This plate is the turntable top of a shelf-lifting robot, 150 a year. It carries 4.9 kN, centred up to 150 mm off the axis, through eight pads that reach from 209 to 299 mm radius. It lies on a bearing ring of 183 mm outer radius, held by eight M6 screws at 172 mm radius, the first at 0°, and located by two 8 mm dowels at 22.5° and 202.5° whose spacing varies between bought rings. Each pad has two M5 screws at 255 mm radius, 11° either side of its middle; the middles lie at 22.5° and every 45°. From above, a clamp ring with a 291.8 mm spigot, 5 mm deep, holds a window with a 3 mm rim of 291 mm and a 266 mm body below it. A hoop of 594 mm bore is screwed round the rim with twelve M3 screws. An inductive sensor 2 mm below, at x -62, y 212, needs one mark per turn.

The overhang beyond the bearing settles the thickness. With the load at the pads' outer edge, 116 mm out, the line load at the bearing's edge is about 8.5 N/mm. In 12 mm plate that gives 6 × 990 / 12² = 41 MPa, which is low for 6061-T6.

The blank is laser-cut. Rim, recess and holes are then machined in one set-up, so they share the bearing's axis. The rim is 593.4 mm, which leaves 0.6 mm for the hoop to slip on.

The recess is 292 mm across and 8.4 mm deep: 5 mm for the spigot, 3 mm for the window's rim and 0.4 mm of play. A ledge 12 mm wide and 3.6 mm thick remains round the 268 mm bore.

One dowel has a round hole. The other has a radial slot, 8.02 by 10 mm, so any ring fits and the angle is still held.

The sensor's mark is a 16 mm through hole. The rim is tapped M3, 10 mm deep, at mid-thickness.

The part in CadQuery (millimetres):

```python
"""Disc plate."""

import math
import cadquery as cq

DISC_D = 600
DISC_T = 12
RING_SPIGOT_D = 292
RING_SPIGOT_H = 5
RING_SCREW_R, RING_SCREWS = 172, 8
PADS = 8
PAD_SCREW_R = 255
PAD_SCREW_ANGLE = 11
WINDOW_T = 3
WINDOW_PLAY = 0.4
APRON_T = 3
APRON_SCREWS = 12
APRON_BORE, APRON_PLAY, APRON_TAP = DISC_D - 2 * APRON_T, 0.6, 10
DISC_PLATE_D = APRON_BORE - APRON_PLAY
DISC_BORE = 268
SLEW_DOWEL_D = 8
ZERO_AT, ZERO_HOLE_D = (-62, 212), 16
CLEAR = {3: 3.4, 4: 4.5, 5: 5.5, 6: 6.6, 8: 9}  # ISO 273, medium
DOWEL_SLOT = (10, SLEW_DOWEL_D + 0.02)
SIDES = (1, -1)


def polar(r, angle):
    return r * math.cos(math.radians(angle)), r * math.sin(math.radians(angle))


def around(r, count, first=0):
    return [polar(r, first + 360 * k / count) for k in range(count)]


RING_HOLES = around(RING_SCREW_R, RING_SCREWS)  # in line with the gaps between the pads
DISC_DOWELS = around(RING_SCREW_R, 2, 180 / RING_SCREWS)
PAD_ANGLES = [(k + 0.5) * 360 / PADS for k in range(PADS)]
DISC_TAPS = [polar(PAD_SCREW_R, a + s * PAD_SCREW_ANGLE) for a in PAD_ANGLES for s in SIDES]
DISC_RECESS = RING_SPIGOT_H + WINDOW_T + WINDOW_PLAY
APRON_ANGLES = [(k + 0.5) * 360 / APRON_SCREWS for k in range(APRON_SCREWS)]


def dowel_slot(plate, point):
    """Holds a dowel round the disc's axis and leaves it free along the radius."""
    angle = math.degrees(math.atan2(point[1], point[0]))
    return plate.pushPoints([point]).slot2D(*DOWEL_SLOT, angle).cutThruAll()


def make_disc_plate():
    plate = (
        cq.Workplane("XY")
        .circle(DISC_PLATE_D / 2)
        .extrude(DISC_T)
        .faces(">Z")
        .workplane(origin=(0, 0, DISC_T))
        .cboreHole(DISC_BORE, RING_SPIGOT_D, DISC_RECESS)
        .pushPoints(RING_HOLES)
        .hole(CLEAR[6])
        .pushPoints(DISC_DOWELS[:1])
        .hole(SLEW_DOWEL_D)
    )
    plate = (
        dowel_slot(plate, DISC_DOWELS[1])
        .pushPoints(DISC_TAPS)
        .hole(5)
        .pushPoints([ZERO_AT])  # the zero sensor sees this hole
        .hole(ZERO_HOLE_D)
    )

    # The apron's screws on the rim
    rim = cq.Workplane("YZ", origin=(DISC_PLATE_D / 2, 0, DISC_T / 2))
    tap = rim.circle(3 / 2).extrude(-APRON_TAP).union(
        rim.circle(2.5 / 2).extrude(-(APRON_TAP + 2))
    )
    for a in APRON_ANGLES:
        plate = plate.cut(tap.rotate((0, 0, 0), (0, 0, 1), a))
    return plate


result = make_disc_plate()
```
